A welding power source of 116 kg rides on a shelf beside a robot column. Two parallel bearers hold the shelf out from the carriage; please design the bearer. The yearly need is 50.

Measure outward from the edge of the carriage's top plate. The bearer rests on that plate and may reach up to 120 mm inward. The centre of the power source lies 440 mm out, and the shelf must extend to at least 810 mm. A sloping brace, 50 mm square, is welded under the bearer at 720 mm. Cross ties meet its inner side, and an 8 mm plate lies on top. The carriage starts and stops at about 2 m/s², indoors, all day.

Each bearer holds half the source, about 570 N, between the plate's edge and the brace. That is 570 × 720 / 4 = 103 N m. A hollow section of 50 × 70 × 4 mm, set on edge, has a modulus of 15,600 mm³ with its round corners, and sees 6.6 MPa. The reserve buys a shelf that doesn't tremble when the carriage stops. On edge the tube is 1.7 times as stiff as lying flat.

The 50 mm width equals the brace's, so their sides line up for the weld.

Mild steel tube is sawn square to 935 mm: 110 mm rests on the top plate and 825 mm stands out. All neighbours are welded on, so it needs no holes, and the saw is the only machine.

The part in CadQuery (millimetres):

```python
"""Shelf rail, the bearer, drawn about its own middle. SHELF_END and SHELF_ROOT count from the column's axis, where the top plate's edge lies at -445."""

import cadquery as cq

SHELF_END = -1270
SHELF_ROOT = -335
SHELF_W = 50
SHELF_H = 70
SHELF_T = 4


def hollow_section(width, height, wall, length):
    """A cold-formed tube along x, about the origin."""
    outer = cq.Workplane("YZ").box(width, height, length).edges("|X").fillet(2 * wall)
    inner = (
        cq.Workplane("YZ")
        .box(width - 2 * wall, height - 2 * wall, length)
        .edges("|X")
        .fillet(wall)
    )
    return outer.cut(inner)


result = hollow_section(SHELF_W, SHELF_H, SHELF_T, SHELF_ROOT - SHELF_END)
```
